In a robot joint, a hollow shaft links the motor's rotor to the input of a reduction gear, at up to 3,030 rpm and 1.8 N m. A cable tube, 16 mm across, runs through it and turns with the joint's output, at up to 30 rpm.

Heights count from the housing's face, positive toward the gear. The gear's input part has a 30 mm bore, rests on the shaft's end at 18 mm and brings four M3 screws on a 23.5 mm circle at 45°, which enter by 6 mm. Bearings sit at 2 to 9 mm (30 mm bore) and −38 to −31 mm (20 mm bore). A lip seal runs on the shaft's 30 mm end at 10.5 to 14.5 mm, and keeps the gear's grease from the motor and the brake. The rotor, 40 mm bore, fills −27 to −5 mm. A brake disc with two flats 19 mm apart slides on below −40.6 mm and holds 0.8 N m. An encoder ring, 19 mm bore and 4 mm wide, ends at −60.6 mm; an M2.5 set screw through it presses on the shaft. There are 1,600 a year.

The tube and the bearings leave little wall, and the seats must be hard and true, so the shaft is 42CrMo4: turned, milled, hardened and ground.

A 17 mm bore clears the slower tube by 0.5 mm all round. The outside steps down both ways from a 43 mm collar, so every part goes on from its own end. The collar stops the rotor, which is bonded on a 39.95 mm drum. The bearing seats are 0.01 mm oversize for a light press fit. Where the seal's lip runs, the wheel plunges without feeding along, as a ground spiral would pump grease past the lip.

At the gear end the wall is 6.5 mm, and the M3 threads, 7 mm deep, run down its middle. Their screws pull the gear's input part tight, without the play of a key.

The weakest place is under the brake's flats, where 1 mm of wall remains. As a thin tube of 9 mm mean radius, it sees 800 / (2π × 81 × 1) = 1.6 MPa from the brake. Two flats let the disc slide as the brake opens. The encoder ring lies against a shoulder, so its height needs no setting. Its set screw asks far more of the 1 mm wall than the brake does: pinched as a ring 4 mm wide, the wall sees up to 6 × 0.318 × 9 / (4 × 1²) = 4.3 MPa for each newton. So the screw is tightened to 0.05 N m at most. With no head to rub, it presses with about 50 / (0.135 × 2.5) = 148 N and gives 4.3 × 148 = 636 MPa, within the 900 MPa or so that the hardened steel bears. Thread locker keeps it there.

CAD program (OpenSCAD, mm):

```openscad
// Medium motor shaft.

$fn = 96;

SLIDE = 0.02;
BEARING_PRESS = 0.01;
BOND = 0.05;
PITCH = 0.5;      // M3
TAP_DRILL = 2.5;
CAM_SCREWS = 4;
CAM_WEB = 4;
CAM_RECESS = 2;
CAM_SCREW_LENGTH = 10;
SEAL_WIDTH = 4;
WASHER_LIP = 1;
FLAT_DEPTH = 0.5;
READER_PILLAR = 6;
RING_WIDTH = 4;
RING_GAP = 1;

// gear
gear_length = 30;
disc = 7;
cam_width = 8;
cam_pcd = 23.5;
cam_screw = 3;

// motor
stack = 18;
coil = 5;
rotor_bore = 40;

// cartridge
carrier_t = 2.5;
shaft_bore = 17;
front = [30, 42, 7];  // bearings: bore, outside, width
rear = [20, 32, 7];
washer_t = 1.6;
brake_t = 15;

// the heights that follow
out = carrier_t + gear_length;
disc_under = out - disc;
cam_top = disc_under - 1.5;
cam_under = cam_top - cam_width;
shaft_top = cam_under + CAM_RECESS;
nose_top = cam_under - 1.5;
front_z = nose_top - SEAL_WIDTH - 1.5 - front[2];
stack_top = -2 - coil;
stack_under = stack_top - stack;
floor_top = stack_under - coil - 1;
rear_z = floor_top - rear[2];
washer_z = rear_z - washer_t;
floor_under = washer_z - WASHER_LIP;
brake_under = floor_under - brake_t;
reader_top = brake_under - READER_PILLAR;
shaft_under = reader_top + RING_GAP;
ring_seat = rear[0] - 2 * FLAT_DEPTH;

eps = 0.1;

// The outside of a ball bearing's inner ring.
function shoulder_d(bearing) = round(10 * (bearing[0] + 0.32 * (bearing[1] - bearing[0]))) / 10;

front_shoulder = shoulder_d(front) - 0.4;
rear_shoulder = shoulder_d(rear) - 0.4;
drum = rotor_bore - BOND;
rotor_top = stack_top + 2;
front_seat = front[0] + BEARING_PRESS;
rear_seat = rear[0] + BEARING_PRESS;

// corners as [diameter, z] or [diameter, z, chamfer]
shaft_section = [
    [shaft_bore, shaft_top, 0.3],
    [front_seat, shaft_top, 0.6],
    [front_seat, front_z],
    [front_shoulder, front_z],
    [front_shoulder, rotor_top + 2],
    [rotor_bore + 3, rotor_top + 2, 0.3],
    [rotor_bore + 3, rotor_top],
    [drum, rotor_top],
    [drum, stack_under - 2, 0.5],
    [rear_shoulder, stack_under - 2],
    [rear_shoulder, floor_top],
    [rear_seat, floor_top],
    [rear_seat, rear_z],
    [rear[0] - BOND, rear_z - 0.5],
    [rear[0] - BOND, shaft_under + RING_WIDTH],
    [ring_seat - SLIDE, shaft_under + RING_WIDTH],
    [ring_seat - SLIDE, shaft_under, 0.3],
    [shaft_bore, shaft_under, 0.2]
];

function point(corner) = [corner[0] / 2, corner[1]];
function toward(a, b, size) = a + (b - a) * size / norm(b - a);

// A half section as [radius, z], with its chamfers.
function chamfered(corners) = let (n = len(corners)) [
    for (i = [0 : n - 1])
        let (
            corner = corners[i],
            p = point(corner),
            before = point(corners[(i + n - 1) % n]),
            after = point(corners[(i + 1) % n])
        )
        each len(corner) < 3
            ? [p]
            : [toward(p, before, corner[2]), toward(p, after, corner[2])]
];

// A blind thread down from the face at z, with its deeper tap hole.
module tapped(m, z, thread) {
    drilled = thread + round(4 * PITCH * 2) / 2;
    translate([0, 0, z - thread])
        cylinder(d = m, h = thread + eps);
    translate([0, 0, z - drilled])
        cylinder(d = TAP_DRILL, h = drilled);
}

difference() {
    rotate_extrude()
        polygon(chamfered(shaft_section));

    for (k = [0 : CAM_SCREWS - 1])
        rotate([0, 0, 45 + 360 * k / CAM_SCREWS])
            translate([cam_pcd / 2, 0, 0])
                tapped(cam_screw, shaft_top, CAM_SCREW_LENGTH - CAM_WEB + 1);

    for (side = [1, -1])
        translate([0, side * (rear[0] / 2 - FLAT_DEPTH + 1), (floor_under + shaft_under - 1) / 2])
            cube([rear[0], 2, floor_under - shaft_under + 1], center = true);
}
```
